A ring is needed to fill the 6.5 mm between a gear wheel and a taper roller bearing on a 120.02 mm journal, and to pass the shaft's thrust from one to the other. That thrust reaches about 26 kN when the machine starts. The wheel's face is flat from 128 to 170 mm in diameter, but for a keyway 32 mm wide that cuts it out to about 140 mm, and the face of the bearing's inner ring from 123 to about 150 mm. All three turn together at 132 rpm in oil. Make 400 a year.

Only the two faces work, and they must be parallel, or the bearing's inner ring sits askew. So this is a plain turned ring of C45, cut from tube to waste little steel.

The 120.2 mm bore slides over the journal with 0.18 mm of play. The outside is 134 mm, with 0.5 mm chamfers, so the ring meets the wheel from 128 to 133 mm. Less the wheel's keyway, that is about 940 mm² and gives 28 MPa at the worst thrust, which is little for this steel. Chamfers of 1 mm in the bore help it onto the shaft.

CAD program (build123d, mm):

```python
"""Output spacer."""

import math
from collections import namedtuple
from build123d import *

STAGE_2 = 200
Bearing = namedtuple("Bearing", "name bore od width cone cup")
BEARING_OUT = Bearing(32024, 120, 180, 38, 38, 29)  # 242 kN
CUP_X = 108.5  # the cups' backs
Gear = namedtuple("Gear", "module teeth helix start end")
MODULE_2 = 4
TEETH_2 = (21, 76)
HELIX_2 = math.degrees(math.acos(MODULE_2 * sum(TEETH_2) / (2 * STAGE_2)))
WHEEL_2 = Gear(MODULE_2, TEETH_2[1], HELIX_2, -64, 14)
HUB_2 = (WHEEL_2.start, 47)
CHAMFER = 1
SPACER_PLAY = 0.2


def cone_x(b):
    """Where a bearing's cone meets its shoulder."""
    return CUP_X - b.width


COLLAR_OUT = 134
SPACER_OUT = (BEARING_OUT.bore + SPACER_PLAY, COLLAR_OUT, cone_x(BEARING_OUT) + HUB_2[0])
size = SPACER_OUT

bore, od, length = size
with BuildPart() as spacer:
    with BuildSketch(Plane.XZ) as section:
        with Locations((bore / 2, 0)):
            Rectangle((od - bore) / 2, length, align=(Align.MIN, Align.MIN))
        chamfer(section.vertices().group_by(Axis.X)[0], CHAMFER)
        chamfer(section.vertices().group_by(Axis.X)[-1], CHAMFER / 2)
    revolve(axis=Axis.Z)

result = spacer.part
```
